In a greenhouse robot's tub a 5 kg battery, 154 long, 181 wide and 167 high, must not slide when the machine turns, brakes or crosses ruts, with side forces up to 50 N. From the battery's middle, two 8 mm posts rise at 82 mm fore and aft, screwed with M5 from under the tub's flat floor, and hold a bar over the battery; the battery rests on two foam strips of 140 x 30 mm, squeezed to 2 mm. A motor bracket stands on the floor at one side, its face 92 mm from the middle line, and ends 25 mm ahead of the battery's middle. 20 robots are built a year.

Bar and posts already hold the battery down and lengthways: the posts' sides lie 1 mm from its ends. What is missing is a stop at each side, so I bend a tray with two lips from 2 mm 5052.

The lips stand 1 mm off the battery and reach 22 above the floor, 18 of it beside the battery. At full length the lip would run into the motor bracket, so both begin 20 mm ahead of the middle, 5 clear of the bracket's end, and run 97 mm back. With 50 N at its top edge a lip sees 50 x 20 / 65 mm³ = 15 MPa at the bend.

Ahead of the lips the floor narrows to 160, which passes the bracket. Two ears, 30 wide, reach under the posts. The posts clamp them to the tub with their own M5 screws, so the tray needs no fasteners. It is laser-cut and bent, and stays bare inside the closed tub.

The part in CadQuery (millimetres):

```python
"""Battery tray. Its lips begin behind the motor bracket's end."""

import cadquery as cq

CLEAR = {2: 2.4, 2.5: 2.9, 3: 3.4, 4: 4.5, 5: 5.5, 6: 6.6, 8: 9}


def grid(us, vs):
    return [(u, v) for u in us for v in vs]


SKIN = 2
BATTERY = (154, 181, 167)
TRAY_LIP = 22
TRAY_LIP_FROM = -20
TRAY_W = 160
PAD = (140, 30, 3)
BATTERY_POSTS = grid((-82, 82), (0,))
BAR_HALF = BATTERY_POSTS[1][0] + 9


def trough(width, bottom, radius):
    """A block up to the lips' top, with its two long bottom edges rounded."""
    return (
        cq.Workplane("XY", origin=(TRAY_LIP_FROM, 0, bottom))
        .box(BATTERY[0] / 2 - TRAY_LIP_FROM, width, TRAY_LIP - bottom, centered=(False, True, False))
        .edges("|X and <Z")
        .fillet(radius)
    )


def plate(length, width):
    return (
        cq.Workplane("XY")
        .box(length, width, SKIN, centered=(True, True, False))
        .edges("|Z")
        .fillet(5)
    )


inside = BATTERY[1] + 2
part = (
    trough(inside + 2 * SKIN, 0, 2 * SKIN)
    .cut(trough(inside, SKIN, SKIN))
    .union(plate(BATTERY[0], TRAY_W))
    .union(plate(2 * BAR_HALF, PAD[1]))
)
part = (
    part.copyWorkplane(cq.Workplane("XY", origin=(0, 0, SKIN)))
    .pushPoints(BATTERY_POSTS)
    .hole(CLEAR[5])
)

result = part
```
